The power transistors of a small servo drive sit on a board whose back faces an aluminium wall 15 mm away, and this part carries their heat, planned at 5 W, across that space. On the wall it has a pocket of 38.2 x 16.2 mm with 3.6 mm corners, 1 mm deep, and two M3 screws 24 mm apart that reach in about 6 mm. Towards the board lies a soft pad, 2 mm thick, which works when squeezed by 0.4 mm. Production is 200 a year.

Heat has to cross 15 mm with little rise, and 6061-T6 does that cheaply: 5 W x 0.0144 m / (167 W/m K x 0.0006 m²) is about 0.7 K.

The thickness closes the chain of sizes: 15 mm of space plus 1 mm of pocket, less the pad's 1.6 mm when squeezed, is 14.4 mm. The pad takes up the tolerances of board and standoffs, so the block needs no fitting.

The outline is 38 x 16 mm with 3.5 mm corners, which drops into the pocket with 0.1 mm of play all round. A 0.3 mm chamfer on the lower edge keeps it clear of the pocket's floor corner. Two blind M3 threads, 8 mm deep, take the screws from the wall and leave the pad's face unbroken. It is milled and tumbled, with no coat to slow the heat.

CAD program (CadQuery, mm):

```python
"""Heat spreader."""

import cadquery as cq


def row(count, pitch, middle=0):
    """Evenly spaced places about a middle."""
    return [middle + (k - (count - 1) / 2) * pitch for k in range(count)]


PITCH = {2.5: 0.45, 3: 0.5, 4: 0.7}
THREAD_DEPTH = 8  # blind M3 threads
LEAD_IN = 0.3
REBATE = 1
SPREADER_L = 38
SPREADER_W = 16
SPREADER_R = 3.5
SPREADER_SCREWS = row(2, 24)
PAD_T = 2
PAD_SQUEEZE = 0.4
WALL_STANDOFF = 15
SPREADER_T = WALL_STANDOFF + REBATE - PAD_T + PAD_SQUEEZE


def drilled_depth(d, thread):
    """A blind hole is drilled three pitches deeper than its thread."""
    return thread + 3 * PITCH[d]


spreader = (
    cq.Workplane("XY")
    .box(SPREADER_L, SPREADER_W, SPREADER_T, centered=(True, True, False))
    .edges("|Z")
    .fillet(SPREADER_R)
    .faces("<Z")
    .chamfer(LEAD_IN)
    .faces("<Z")
    .workplane(origin=(0, 0, 0))
    .pushPoints([(x, 0) for x in SPREADER_SCREWS])
    .cboreHole(3 - PITCH[3], 3, THREAD_DEPTH, depth=drilled_depth(3, THREAD_DEPTH))
)

result = spreader
```
